Two battery packs stand side by side in the tail of a heavy drone and are dropped in from above by hand. Measure from the middle of the frame beam's upright rear face. The beam takes four M5 screws at x ±60.5 and z ±30 mm. Each pack is 109 mm wide and 174 mm long, centred at x ±60.5 and 96 mm behind the face. Rubber bumpers on its corners stand 3 mm proud and reach 27 mm along each side. It hangs by its side plug, 76 mm wide, on a socket whose back stands at x ±139.5, with four M4 screws 72 and 120 mm behind the face, at z 0 and −28. The plug's contacts float 0.8 mm. A cable clip needs an M4 hole on each side, 44 mm back at z −54. Two 56 x 84 mm plates go on the tail at x ±90, z −6, with M3 holes at ±23 and ±37 mm. Add a hand grip at the tail. Each pack pulls down with up to 235 N. Water must run straight out. Yearly need: 5,000.

The packs hang from the side walls, so the bay needs no floor. I make it an open ring of PA6-GF30, moulded like a crate, and water falls through.

Two cores meet at a waist 10 mm above the datum, and four slides form the outside. The wall is 3.5 mm at the waist and thins by 0.5 degrees toward both edges.

Ribs on all four sides and between the packs guide each one with 0.3 mm of play. That is less than the 0.8 mm float, so the ribs take the knocks and not the contacts. The ribs also stiffen the long walls.

Both packs together pull 470 N at 96 mm, or 45 N m. Over screw rows 60 mm apart that is 750 N a row, or 375 N a screw, which is light for M5. The side walls reach lower toward the front, where they take the cable clips. At the tail a moulded bar bridges a recess and serves as the grip.

The model, in build123d:

```python
"""Battery bay. The brief's datum, the middle of the beam's rear face, lies at (0, -118, 540) here; the tail points to -y."""

import math
from functools import cache
from build123d import *

def tan(angle):
    return math.tan(math.radians(angle))


def four(u, v, about=(0, 0)):
    return [(about[0] + i * u, about[1] + j * v) for i in (-1, 1) for j in (-1, 1)]


def both_u(half):
    """The corners of one half, and their mirror images across the v axis."""
    return [*half, *[(-c[0], *c[1:]) for c in reversed(half) if c[0]]]


def rect(u0, u1, v0, v1, radius=0):
    return [(u, v, radius) if radius else (u, v) for u, v in ((u0, v0), (u1, v0), (u1, v1), (u0, v1))]


def centred(width, height, radius=0, about=(0, 0)):
    return rect(about[0] - width / 2, about[0] + width / 2, about[1] - height / 2, about[1] + height / 2, radius)


DRAFT = 1.0  # moulded plastics
WALL = 2.5
COVE = WALL / 2
CLEAR = {3: 3.4, 4: 4.5, 5: 5.5, 6: 6.6, 8: 8.5}  # clearance holes, to ISO 273 up to M6
ARM_Z = 540
FRAME_Y = 118
BEAM_FACE_SCREWS = four(60.5, 30)
BAY_HALF, BAY_BACK, BAY_PANEL, BAY_WALL = 143, -318, -309, 3.5
BAY_LOW, BAY_GUSSET, BAY_WAIST, BAY_TOP = 480, 444, 550, 588
BAY_PLAN = both_u([(44, BAY_PANEL, 5), (52, BAY_BACK, 5), (BAY_HALF, BAY_BACK, 18), (BAY_HALF, -149, 6), (116, -FRAME_Y, 6)])
BAY_SIDE = [(-110, BAY_LOW), (-147, BAY_LOW), (-150, BAY_GUSSET, 4), (-166, BAY_GUSSET, 8), (-280, BAY_LOW, 40), (-340, BAY_LOW), (-340, BAY_TOP), (-262, BAY_TOP, 6), (-258, BAY_WAIST + 2, 6), (-170, BAY_WAIST + 2, 6), (-166, BAY_TOP, 6), (-110, BAY_TOP)]
BAY_SOCKET_FACE, BAY_SOCKET_SCREWS = BAY_HALF - BAY_WALL, four(24, 14, (0, -28))
RATING_AT = (90, 534)
RATING_SCREWS = four(23, 37)
PACK_X, PACK_Y, PACK_Z = 60.5, -214, 328
PACK_T = 109
PACK_W = 174
PLUG_BOTTOM = 226
FEED_CLIP = (-162, 486)
SIDE, REAR = Plane.YZ, Plane.XZ  # sketches in (y, z) that face +x, and in (x, z) that face -y
CUT, KEEP = Mode.SUBTRACT, Mode.INTERSECT


def at_z(z):
    return Plane.XY.offset(z)


def corner_arcs(corners):
    """For each corner (u, v) or (u, v, radius): where its rounding starts, its middle, its end and its centre."""
    arcs = []
    for before, corner, after in zip([corners[-1], *corners[:-1]], corners, [*corners[1:], corners[0]]):
        p = Vector(*corner[:2])
        if len(corner) < 3 or not corner[2]:
            arcs.append((p, None, p, None))
            continue
        a, b = (Vector(*before[:2]) - p).normalized(), (Vector(*after[:2]) - p).normalized()
        half, radius, inward = math.acos(a.dot(b)) / 2, corner[2], (a + b).normalized()
        centre = p + inward * (radius / math.sin(half))
        arcs.append((p + a * (radius / math.tan(half)), centre - inward * radius, p + b * (radius / math.tan(half)), centre))
    return arcs


def inset(corners, by):
    """The same outline, a wall's thickness further in."""
    points = [Vector(*c[:2]) for c in corners]
    sense = math.copysign(1, sum(a.cross(b).Z for a, b in zip(points, points[1:] + points[:1])))
    moved = []
    for before, p, after, corner in zip(points[-1:] + points[:-1], points, points[1:] + points[:1], corners):
        a, b = (p - before).normalized(), (after - p).normalized()
        q = p + Vector(-a.Y - b.Y, a.X + b.X) * (sense * by / (1 + a.dot(b)))
        moved.append((q.X, q.Y, *[max(r - by * math.copysign(1, a.cross(b).Z * sense), 0.5) for r in corner[2:]]))
    return moved


def outline(corners, plane=Plane.XY):
    """A closed sketch through corners (u, v) or (u, v, radius)."""
    arcs = corner_arcs(corners)
    with BuildSketch(plane) as sketch:
        with BuildLine():
            for (start, middle, end, _), following in zip(arcs, arcs[1:] + arcs[:1]):
                if middle is not None:
                    ThreePointArc(start, middle, end)
                if (following[0] - end).length > 1e-6:
                    Line(end, following[0])
        make_face()
    return sketch.sketch


def pad(corners, start, end, draft=0, plane=Plane.XY, mode=Mode.ADD):
    """Extrudes an outline from one level of the plane to another; with draft it narrows toward the end."""
    sketch = outline(corners, plane.offset(start))
    if draft:
        loft([sketch, outline(inset(corners, abs(end - start) * tan(draft)), plane.offset(end))], ruled=True, mode=mode)
    else:
        extrude(sketch, end - start, dir=plane.z_dir, mode=mode)


def pocket(corners, start, end, draft=0, plane=Plane.XY):
    pad(corners, start, end, draft, plane, CUT)


def bosses(centres, diameter, start, end, draft=0, plane=Plane.XY, mode=Mode.ADD):
    """Round bosses that have their diameter at the start and narrow toward the end."""
    length, standing = abs(end - start), (Align.CENTER, Align.CENTER, Align.MIN)
    with Locations(*[plane.location * Pos(u, v, start) * Rot(180 * (end < start), 0, 17) for u, v in centres]):
        if draft:
            Cone(diameter / 2, diameter / 2 - length * tan(draft), length, align=standing, mode=mode)
        else:
            Cylinder(diameter / 2, length, align=standing, mode=mode)


def holes(centres, diameter, start, end, draft=0, plane=Plane.XY):
    bosses(centres, diameter, start, end, draft, plane, CUT)


def cove(part, where=lambda middle: True, radius=COVE):
    """Rounds the sharp inside corners of the piece so far, or those whose middle lies somewhere."""
    beside, corners = {}, []
    for face in part.faces():
        for edge in face.edges():
            middle = edge @ 0.5
            if edge in beside and where(middle) and beside[edge].normal_at(middle).cross(face.normal_at(middle)).dot(edge % 0.5) > 0.4:
                corners.append(edge)
            beside[edge] = face
    fillet(corners, radius)


@cache
def make_battery_bay():
    socket_top = PACK_Z + PLUG_BOTTOM
    guide_x, guide_y = PACK_X - PACK_T / 2 - 0.3, PACK_W / 2 + 0.3
    ribs = [rect(-1.9, 1.9, BAY_PANEL + 1, -FRAME_Y - 1), *[centred(2 * guide_x, 3, 0, (0, PACK_Y + y)) for y in (-29, 29)]]
    for side in (-1, 1):
        for x in (PACK_X - 18, PACK_X + 18):
            ribs.append(rect(side * x - 1.5, side * x + 1.5, PACK_Y + guide_y, -FRAME_Y - 1))
            ribs.append(rect(side * x - 1.5, side * x + 1.5, (BAY_BACK if x > 52 else BAY_PANEL) + 1, PACK_Y - guide_y))
        for y in (-42, 42):
            ribs.append(rect(*sorted((side * (PACK_X + PACK_T / 2 + 0.3), side * (BAY_HALF - 1))), PACK_Y + y - 1.6, PACK_Y + y + 1.6))
    with BuildPart() as part:
        pad(BAY_PLAN, BAY_GUSSET, BAY_TOP)
        for end in (BAY_GUSSET, BAY_TOP):
            pocket(inset(BAY_PLAN, BAY_WALL), BAY_WAIST, end, -0.5)
        with BuildPart():
            for rib in ribs:
                for end in (BAY_LOW + 22 * (abs(rib[0][0]) > 100) + 2, BAY_TOP - 26):
                    pad(rib, BAY_WAIST, end, 0.5)
        cove(part, lambda p: BAY_LOW + 25 < p.Z < BAY_TOP - 27)
        extrude(outline(BAY_SIDE, SIDE), 2 * BAY_HALF, both=True, mode=KEEP)
        # the grip across the recess at the back
        pocket(both_u([(40, BAY_TOP - 22, 4), (42, BAY_TOP + 1)]), -BAY_PANEL - 6, -BAY_PANEL + 2, plane=REAR)
        loft([outline(both_u([(50, BAY_BACK - 11, 6), (62, BAY_BACK + 1), (56, BAY_BACK + 1), (48, BAY_BACK - 6.6 - k, 3)]), at_z(z)) for z, k in ((BAY_TOP - 11, 0), (BAY_TOP, 0.3))], ruled=True)
        with BuildPart():
            for y, _ in BAY_SOCKET_SCREWS[::2]:
                for side, beside in four(1, 6.5):
                    pad(centred(2.2, 44, 1, (PACK_Y + y + beside, socket_top - 28)), side * BAY_HALF, side * (BAY_HALF + 2), 5, SIDE)
        for side in (-1, 1):
            screws = [*[(PACK_Y + y, socket_top + z) for y, z in BAY_SOCKET_SCREWS], FEED_CLIP]
            holes(screws, CLEAR[4] + 0.1, side * BAY_HALF, side * BAY_SOCKET_FACE, DRAFT, SIDE)
            holes([(side * RATING_AT[0] + x, RATING_AT[1] + z) for x, z in RATING_SCREWS], CLEAR[3], -BAY_BACK, -BAY_BACK - 4, plane=REAR)
        holes([(x, ARM_Z + z) for x, z in BEAM_FACE_SCREWS], CLEAR[5], FRAME_Y, FRAME_Y + 5, plane=REAR)
    return part.part


result = make_battery_bay()
```
